Robot tools bolt to this part of a collision sensor. Its tool face is zero, plus toward the robot, and must follow ISO 9409-1-160-6-M10: six M10 on 160 mm (15°, then every 60°), 10 mm pins on 160 mm (45°, 225°) and a 100 mm recess, 8 mm deep.

On the robot side it carries a steel stem, 69.8 mm across, with its foot at +24. Four M10 × 20 low-head screws (head 16 × 6.5 mm) on 50 mm (0°, then every 90°) and two 10 mm dowels (45°, 225°) join them. The screw heads may not stand into the recess.

In a crash the plate moves 9.5 mm toward a housing whose underside is at +39 at the rim and +34.8 round an 80 mm bore, or tilts 4°. Six M8 screws in that housing, on 186 mm, must be reachable with a key when the plate is turned. Loads: 442 Nm tilting, 450 Nm twisting, 19.7 kN in a head-on crash. Annual quantity 300.

The weakest section is the ring between hub and recess, 17 − 8 = 9 mm thick at a 38 mm radius. If bending carried all of the tilting moment there, it would see 6 × 442,000/(π × 38 × 9²) = 274 MPa. A head-on crash on the 160 mm circle gives 6 × 19,700 × 42/(2π × 38 × 9²) = 257 MPa. 7075-T6 yields near 480, so I turn and mill it from that and hard anodise it.

The plate is 13.5 mm thick at the rim and rises to 17 mm inward. A 76 mm hub goes up to +26 and fits the 80 mm bore at full stroke. A 2 mm deep pilot leads the stem in; pressed dowels place it.

Counterbores 7 mm deep sink the low heads and leave 9 mm of plate under them. Three notches, 17 mm wide, pass the key to the M8 screws. Two positions of the plate reach all six. A central M8 thread jacks the plate, with its dowels, off the stem.

The model, in build123d:

```python
"""Tool plate. Origin: the middle of the tool face."""

from math import cos, radians, sin, sqrt, tan
from build123d import *

OUTER_D = 200
CONE = 4  # of the housing's underside and the plate's back
EDGE, FINE_EDGE = 0.4, 0.2
LEAD_IN = 1
PRESS = 0.02  # a dowel's tight hole is reamed so much under
DRILL_POINT = 140
CLEARANCE = {3: 3.4, 5: 5.5, 6: 6.6, 8: 9, 10: 11}
PLATE_RIM = 13.5
PLATE_WEB = 17
ISO_CIRCLE = 160
ISO_THREAD = 10
ISO_ANGLES = range(15, 360, 60)
PIN_D = 10
PIN_ANGLES = (45, 225)
RECESS_D, RECESS_DEPTH = 100, 8
NOTCH_W = 17
NOTCH_ANGLES = range(90, 360, 120)
HUB_D, HUB_TOP, HUB_R = 76, 26, 1
PILOT_DEPTH = 2
HUB_CIRCLE = 50
PLATE_SCREW = 10
PLATE_SCREW_ANGLES = range(0, 360, 90)
PLATE_BORE_D, PLATE_BORE_DEPTH = 17.5, 7
JACK_THREAD = 8
NECK_D = 70
MOUNT_CIRCLE = 186
R = OUTER_D / 2
SLOPE = tan(radians(CONE))
STEM_Z = HUB_TOP - PILOT_DEPTH


def polar(r, angle, z=0):
    return (r * cos(radians(angle)), r * sin(radians(angle)), z)


def circle_of(diameter, angles, z=0):
    return [polar(diameter / 2, a, z) for a in angles]


def from_below(points):
    return [Location(p, (180, 0, 0)) for p in points]


def point_length(d, angle=DRILL_POINT):
    return d / 2 / tan(radians(angle / 2))


def outline(*corners, plane=Plane.XZ):
    """A sketch through corners (u, v), or (u, v, chamfer or fillet, size)."""
    with BuildSketch(plane) as sketch:
        with BuildLine():
            Polyline(*[c[:2] for c in corners], close=True)
        make_face()
        for u, v, finish, size in (c for c in corners if len(c) == 4):
            finish(sketch.vertices().sort_by_distance((u, v, 0))[0], size)
    return sketch.sketch


def hole(d, depth, core=None, core_depth=None, mouth=EDGE, point=DRILL_POINT):
    """A drilled hole down from z = 0 with a countersunk mouth; a tapped or counterbored one goes on at its core's size."""
    core, core_depth = core or d, core_depth or depth
    step = [(core / 2, -depth), (core / 2, -core_depth)] if core < d else []
    with BuildPart(mode=Mode.PRIVATE) as tool:
        revolve(outline((0, 0), (d / 2 + mouth, 0), (d / 2, -mouth), (d / 2, -depth), *step, (0, -core_depth - point_length(core, point))), Axis.Z)
    return tool.part


def notch_mouth(width):
    """Where the flank of a notch in the rim turns into the chamfer of its mouth."""
    return sqrt(R**2 - (width / 2) ** 2) - EDGE


def notch_sketch(width, angles, z):
    """Round-ended notches in the rim, about the mounting circle."""
    half, mouth = width / 2, notch_mouth(width) - MOUNT_CIRCLE / 2
    with BuildSketch(Plane.XY.offset(z)) as sketch:
        with PolarLocations(MOUNT_CIRCLE / 2, len(angles), angles[0]):
            Circle(half)
            Polygon((0, -half), (mouth, -half), (mouth + half, -width), (mouth + half, width), (mouth, half), (0, half), align=None)
    return sketch.sketch


def notch_edges(face):
    """The edges of a face's notches, without their mouths."""
    return [e for e in face.outer_wire().edges() if e.length > 2 and Vector((e @ 0.5).X, (e @ 0.5).Y).length < R - 2]


def tool_plate_section():
    return outline(
        (0, RECESS_DEPTH), (RECESS_D / 2, RECESS_DEPTH), (RECESS_D / 2, 0, chamfer, EDGE), (R, 0, chamfer, EDGE), (R, PLATE_RIM, chamfer, EDGE),
        (R - (PLATE_WEB - PLATE_RIM) / SLOPE, PLATE_WEB), (HUB_D / 2, PLATE_WEB, fillet, HUB_R), (HUB_D / 2, HUB_TOP, chamfer, LEAD_IN),
        (NECK_D / 2, HUB_TOP, chamfer, EDGE), (NECK_D / 2, STEM_Z), (0, STEM_Z))


with BuildPart() as part:
    revolve(tool_plate_section(), Axis.Z)
    extrude(notch_sketch(NOTCH_W, NOTCH_ANGLES, 0), PLATE_WEB, mode=Mode.SUBTRACT)
    chamfer(notch_edges(part.faces().sort_by(Axis.Z)[0]), FINE_EDGE)
    with Locations(*from_below(circle_of(ISO_CIRCLE, ISO_ANGLES))):
        add(hole(ISO_THREAD, PLATE_WEB), mode=Mode.SUBTRACT)
    with Locations(*from_below(circle_of(ISO_CIRCLE, PIN_ANGLES))):
        add(hole(PIN_D, HUB_TOP), mode=Mode.SUBTRACT)
    with Locations(*from_below(circle_of(HUB_CIRCLE, PIN_ANGLES, RECESS_DEPTH))):
        add(hole(PIN_D - PRESS, HUB_TOP), mode=Mode.SUBTRACT)
    with Locations(*from_below(circle_of(HUB_CIRCLE, PLATE_SCREW_ANGLES, RECESS_DEPTH))):
        add(hole(PLATE_BORE_D, PLATE_BORE_DEPTH, CLEARANCE[PLATE_SCREW], HUB_TOP), mode=Mode.SUBTRACT)
    with Locations(*from_below([(0, 0, RECESS_DEPTH)])):  # a screw in this thread jacks the plate off the stem
        add(hole(JACK_THREAD, HUB_TOP), mode=Mode.SUBTRACT)

result = part.part
```
